- Left side of a welded control console. Datum: its outer face, y rearward from the console's front, z up from the tabletop.
- Welded neighbours: 1.5 mm front plate; 1.5 mm hood, whose outside rises from z 388 at the front to 422 at y 400; shelf at z 179.
- Removable 1.5 mm rear cover, outside at y 400, top at z 400; M4 screws 12 mm inward at z 50 and 350.
- Tabletop screws 20 mm inward: M6 at y 40, M8 at y 380.
- Fan neck 91.6 mm square at (100, 302); switch neck 22 mm at (300, 302); grommet for a 22 mm hole at (215, 100).
- Outside: a valve on M3 screws at (122.5, 135) and (137.5, 135); a bracket on M5 screws at (22, 72) and (62, 72), loaded with 121 N, 58 mm out.
- Solvent may splash the outside. 60 a year.

Everything on this wall is a hole or a folded edge, so it is one laser-cut and folded sheet, 1.52 mm DC01 like its neighbours, which makes the welds easy. The console is powder-coated after welding.

The foot turns in by 32 mm, which gives the tabletop screws 12 mm of sheet beyond their centres. The rear edge turns in by 24 mm and sits 1.5 mm forward of y 400, so the cover finishes flush. Both flanges stop short of the corners to keep the bends apart. The top edge slopes by 34 in 400 mm to follow the hood.

The sheet holds barely two threads of M5, so all the small screws get pressed-in nuts, in holes of 4.2, 5.4 and 6.4 mm. The fan's opening is 92 mm square and the switch's hole 22.4 mm.

CAD program (OpenSCAD, mm):

```openscad
/* Console left wall. */

$fn = 96;
eps = 0.01;

CLEAR_6 = 6.6;
CLEAR_8 = 9;
CLINCH_3 = 4.2;  // hole diameters
CLINCH_4 = 5.4;
CLINCH_5 = 6.4;
CONSOLE_T = 1.52;
WIDTH = 1000;
DEPTH = 800;
BAR = 40;
STEP_WIDTH = 360;
SIDE_Y = (DEPTH - BAR) / 2;
CABINET_WIDTH = WIDTH - STEP_WIDTH;
WAY_D = 44;
CONSOLE_D = 400;
CONSOLE_H = 388;
CONSOLE_REAR_H = 422;
COVER_TOP = 400;
ROOF_SLOPE = atan2(CONSOLE_REAR_H - CONSOLE_H, CONSOLE_D);
CONSOLE_SCREWS_Y = [40, SIDE_Y];
COVER_SCREWS = [for (z = [50, 350]) [308, z]];
STOP_HOLE = 22.4;
FAN_AT = [100, 302];
FAN_HOLE = 92;
SWITCH_AT = [300, 302];
WASH_AT = [-58, 42];  // x and y of the bracket's load
WASH_Z = 42;          // height of the face it stands on
WASH_SCREWS = [for (s = [-1, 1]) [WASH_AT[1] + s * 20, WASH_Z + 30]];
SOLVENT_VALVE_AT = [130, 135];  // outside the left wall, so that no solvent joint lies among the electrics
SOLVENT_WAY = [215, 100];
HALF_CONSOLE = CABINET_WIDTH / 2;

function arc(c, r, from, to, n = 24) =
    [for (i = [0:n]) let (a = from + (to - from) * i / n) c + r * [cos(a), sin(a)]];

// The section of a bent sheet with its outer corner at the origin and inside radius t.
module folded(x, y, t) {
    c = [2 * t, 2 * t];
    polygon(concat(
        [[x, 0], [x, t]],
        arc(c, t, 270, 180),
        [[t, y], [0, y]],
        arc(c, 2 * t, 180, 270)
    ));
}

// The flat of the wall; x to the rear, y up.
module wall_outline() {
    t = CONSOLE_T;
    slope = tan(ROOF_SLOPE);
    rear = CONSOLE_D - t;
    roof = CONSOLE_H - t * sqrt(1 + slope * slope);
    polygon([
        [t, 2 * t],
        [rear - 2 * t, 2 * t],
        [rear - 2 * t, COVER_TOP],
        [rear, COVER_TOP],
        [rear, roof + slope * rear - 2 * t],
        [rear - 2 * t, roof + slope * (rear - 2 * t)],
        [3 * t, roof + slope * 3 * t],
        [t, roof - t]
    ]);
}

module wall_holes() {
    translate(FAN_AT) square(FAN_HOLE, center = true);
    translate(SWITCH_AT) circle(d = STOP_HOLE);
    translate(SOLVENT_WAY) circle(d = WAY_D / 2);
    for (s = [-1, 1])
        translate(SOLVENT_VALVE_AT + [s * 7.5, 0]) circle(d = CLINCH_3);
    for (p = WASH_SCREWS)
        translate(p) circle(d = CLINCH_5);
}

// A side wall on x = 0, with flanges inward at its foot and its rear edge.
module console_wall() {
    t = CONSOLE_T;
    rear = CONSOLE_D - t;
    difference() {
        union() {
            rotate([90, 0, 90])
                linear_extrude(t)
                    difference() {
                        wall_outline();
                        wall_holes();
                    }
            // foot flange
            translate([0, rear - 3 * t, 0])
                rotate([90, 0, 0])
                    linear_extrude(rear - 6 * t)
                        folded(32, 20, t);
            // rear flange
            translate([0, rear, 3 * t])
                mirror([0, 1, 0])
                    linear_extrude(COVER_TOP - 5 * t)
                        folded(24, 20, t);
        }
        translate([BAR / 2, CONSOLE_SCREWS_Y[0], -eps])
            cylinder(d = CLEAR_6, h = t + 2 * eps);
        translate([BAR / 2, CONSOLE_SCREWS_Y[1], -eps])
            cylinder(d = CLEAR_8, h = t + 2 * eps);
        for (p = COVER_SCREWS)
            translate([HALF_CONSOLE - p[0], rear + eps, p[1]])
                rotate([90, 0, 0])
                    cylinder(d = CLINCH_4, h = t + 2 * eps);
    }
}

console_wall();
```
